This is the fixed link of a robot joint: it ties a servo's case to the next limb. Heights are from the limb's mounting face.

The case is 40.5 mm across its front and rear faces and 20 mm wide. Its near end is at 7.5 mm, its output axis at 37.5 mm. Both faces take 2 mm screws. The rear has four on a 16 mm square centred at 17.5 mm; the front has two at 17.5 mm, 7 mm either side of centre. The limb takes M3 screws on a 10 mm square round a 6.5 mm centre hole, with nuts on the case side.

A moving link sweeps past 5.5 mm outside the rear face, 6 mm outside the front one and, at the ends of its travel, 11.3 mm either side of the centre plane. Discs of 20 mm turn about the output axis, with 3 mm or more under them.

Worst load: a landing that puts 88 N across the link, 28 mm beyond the output axis. Dry, indoors; 30,000 a year.

Two faces to hold and one limb to meet make a U. At 30,000 a year I stamp it from 2 mm 5052-H32 in a progressive die, drill four of its holes, then tumble and anodise it. Inside bend radii are 2 mm, the least this sheet takes.

It is 44.5 mm across outside, so it fits the 40.5 mm case without shims. The width is 20 mm, like the case, which leaves 1.3 mm to the moving link. The web stands 5.5 mm off the case, room for M3 nuts. Its four screw holes are 3.4 mm, since 3 mm would leave M3 screws no play.

Both legs end at 27.5 mm, where the discs begin. The rear leg is square-ended, because its upper screws sit in the corners; the front one, with two screws, is round. Each has an 8 mm centre hole. The rear leg's four screw holes leave only 0.9 mm of metal to its edges, under half the sheet's thickness. Pierced in the die, that strip would bulge or tear, so I have these four drilled in a jig, at 2.2 mm, before tumbling takes off the burrs.

The load puts 88 × 64.5 = 5,680 N mm into the web. Shared by both legs, it twists the web at 2,840 / (0.312 × 20 × 2²) = 114 MPa, against about 110 at yield in shear, so the limb must back the web.

The part in FreeCAD (millimetres):

```python
"""Short bracket. The square leg, on -Y, lies on the case's rear face; the round one on its front face."""

import FreeCAD as App
import Part
from FreeCAD import Vector

CASE_L = 40
CASE_W = 20
COVER_H, MIDDLE_H = 11.5, 17.5
AXIS_FROM_END = 10
CASE_X = CASE_L / 2 - AXIS_FROM_END
SCREW_INSET = 2
SCREW_PITCH_Y = CASE_W - 2 * SCREW_INSET
CLEAR_2 = 2.2
SHEET, BRACKET_W = 2, 20
BEND_R = 2  # the least radius of this sheet
SHORT_SPAN = 2 * COVER_H + MIDDLE_H + 2 * SHEET
SHORT_REACH, LEG_CORNER_R = 37.5, 2
LEG_X = CASE_X * 2  # from the output axis to the centre of the screws in both legs
WEB_HOLE = 6.5
WEB_BOLT = 3.4  # clears the limb's M3 screws
WEB_GRID = 10
SHORT_WEB_ROWS = 2
LEG_HOLE = 8
BOLT_CIRCLE = 14
REAR_SCREWS = [(LEG_X + i * SCREW_PITCH_Y / 2, j * SCREW_PITCH_Y / 2) for i in (-1, 1) for j in (-1, 1)]  # drilled: too near the edges to pierce
FRONT_SCREWS = [(LEG_X, j * BOLT_CIRCLE / 2) for j in (-1, 1)]


def bend_block(span, height, z, radius):
    """A block along X, centred on Y, with its two lower edges rounded."""
    block = Part.makeBox(2 * BRACKET_W, span, height, Vector(-BRACKET_W, -span / 2, z))
    lower = [e for e in block.Edges if abs(e.CenterOfMass.z - z) < 0.01 and e.BoundBox.YLength < 0.01]
    return block.makeFillet(radius, lower)


def u_channel(span, height):
    """A bracket's channel: the web's outside lies on Z = 0 and the legs stand up."""
    outside = bend_block(span, height, 0, BEND_R + SHEET)
    inside = bend_block(span - 2 * SHEET, height, SHEET, BEND_R)
    return outside.cut(inside)


middle = SHORT_REACH - LEG_X
height = middle + BRACKET_W / 2
half_w = BRACKET_W / 2

# Outline of the square leg
rear = Part.makeBox(BRACKET_W, SHORT_SPAN, height + SHEET, Vector(-half_w, -SHORT_SPAN, -SHEET))
ends = [e for e in rear.Edges if abs(e.CenterOfMass.z - height) < 0.01 and e.BoundBox.XLength < 0.01]
rear = rear.makeFillet(LEG_CORNER_R, ends)

# Outline of the round leg
low_left, low_right = Vector(-half_w, 0, -SHEET), Vector(half_w, 0, -SHEET)
left, right = Vector(-half_w, 0, middle), Vector(half_w, 0, middle)
outline = Part.Wire([
    Part.LineSegment(low_left, low_right).toShape(),
    Part.LineSegment(low_right, right).toShape(),
    Part.Arc(right, Vector(0, 0, height), left).toShape(),
    Part.LineSegment(left, low_left).toShape(),
])
front = Part.Face(outline).extrude(Vector(0, SHORT_SPAN, 0))

# The channel stands above the outlines, which trim its legs
bracket = u_channel(SHORT_SPAN, height + SHEET).common(rear.fuse(front)).removeSplitter()

# Holes in the legs
holes = [Part.makeCylinder(LEG_HOLE / 2, 2 * SHORT_SPAN, Vector(0, -SHORT_SPAN, middle), Vector(0, 1, 0))]
for x, y in FRONT_SCREWS:
    holes.append(Part.makeCylinder(CLEAR_2 / 2, SHORT_SPAN, Vector(y, 0, SHORT_REACH - x), Vector(0, 1, 0)))
for x, y in REAR_SCREWS:
    holes.append(Part.makeCylinder(CLEAR_2 / 2, SHORT_SPAN, Vector(y, 0, SHORT_REACH - x), Vector(0, -1, 0)))

# Holes in the web
holes.append(Part.makeCylinder(WEB_HOLE / 2, 3 * SHEET, Vector(0, 0, -SHEET)))
for i in range(2):
    for j in range(SHORT_WEB_ROWS):
        x = (i - 0.5) * WEB_GRID
        y = (j - (SHORT_WEB_ROWS - 1) / 2) * WEB_GRID
        holes.append(Part.makeCylinder(WEB_BOLT / 2, 3 * SHEET, Vector(x, y, -SHEET)))

result = bracket.cut(holes)
Part.show(result)
```
